A driverless stacker's steered drive unit and two sprung castors need a level member to hold them in the nose. We build 300 trucks a year. Positions are from the steering axis, x across and y toward the mast.

- The drive unit sweeps a 266 circle through the shelf's level.
- Its mounting plate stands above on three M12 screws at (−208, 105), (−208, −115) and (208, 20). The wheel pushes it up with as much as 7 kN.
- Castor springs, 38 across, rise through at (±292, −70). Each is held down by a cap with two M8 screws, 34 either side in y. If the truck leans, one cap may take 7 kN.
- Support: upright webs below, x = ±181 to ±194; a bulkhead at y = 189; side walls at x = ±384.
- The front skin's inner face lies at y = −204 in the middle and −175 at x = ±250.
- Looms and a hose, in grommets for 36 holes, pass at (±350, 158), (130, 137) and (−260, 158).

Everything here pulls upward on screws, so the shelf needs thread depth and short levers more than area. I use one flat piece of 12.7 mm S355, laser cut, tapped, and welded to webs, bulkhead and side walls.

The right-hand M12 takes half the wheel's force, 3.5 kN. It stands only 14 mm outside a web, so the plate hardly bends. The 12.7 thickness gives M12 a full diameter of thread, and M8 about one and a half, so no nuts are needed underneath.

The central opening is 284, which leaves 9 around the turning drive unit. The spring holes are 42, for 2 all round. Four 36 holes take the grommets.

The front edge stops 162 ahead of the axis and slants back at both corners, clear of the skin. The rear corners are trimmed where the side walls meet the bulkhead.

The model, in build123d:

```python
"""Drive shelf. The steering axis stands at x = 0, y = -420; z runs up from the underside."""

from build123d import *

GAUGE_11 = 3.04
PLATE_13 = 12.7
ABS_WALL = 3
SIDES = (1, -1)
SIDE_X = 390
SHELF_FRONT = -582
LOOM_WAY = (350, -262)  # looms pass here, on each side
FLOOR_WAY = (130, -283)  # looms from the nose and the mast foot
LOOM_HOLE = 36
HOSE_X = -260
HOSE_Y = -262
CASTOR_AT = (292, -490)
COIL_D = 38
CAP_SCREWS = [(0, -34), (0, 34)]
OUTER_X = 373
OUTER_FRONT = -218
BULKHEAD_Y = OUTER_FRONT - PLATE_13
STEER_Y = -420
DRIVE_FEET = [(-208, -315), (-208, -535), (208, -400)]
DRIVE_BAY = 284  # the drive unit swings here


def outline(points):
    """A closed sketch; a point's third number is its corner radius."""
    if sum(a[0] * b[1] - b[0] * a[1] for a, b in zip(points, points[1:] + points[:1])) < 0:
        points = points[::-1]
    with BuildSketch() as shape:
        Polygon(*[p[:2] for p in points], align=None)
        for x, y, radius in (p for p in points if len(p) == 3 and p[2]):
            fillet(shape.vertices().sort_by_distance((x, y, 0))[0], radius)
    return shape.sketch


def both(half):
    """A line from its right half, which runs outward from the middle."""
    return [(-p[0], *p[1:]) for p in half[::-1] if p[0]] + list(half)


def about(centre, points):
    return [(centre[0] + x, centre[1] + y) for x, y in points]


def paired(points):
    return [(side * x, y) for side in SIDES for x, y in points]


def holes(diameter, points):
    with Locations(*points):
        Hole(diameter / 2)


FRAME_X = SIDE_X - ABS_WALL - GAUGE_11
SHELF_WAYS = paired([LOOM_WAY]) + [FLOOR_WAY, (HOSE_X, HOSE_Y)]

with BuildPart() as shelf:
    extrude(outline(both([(250, SHELF_FRONT, 10), (FRAME_X, -505), (FRAME_X, BULKHEAD_Y - 8), (OUTER_X, BULKHEAD_Y)])), PLATE_13)
    holes(DRIVE_BAY, [(0, STEER_Y)])
    holes(12, DRIVE_FEET)
    holes(COIL_D + 4, paired([CASTOR_AT]))
    holes(8, paired(about(CASTOR_AT, CAP_SCREWS)))
    holes(LOOM_HOLE, SHELF_WAYS)

result = shelf.part
```
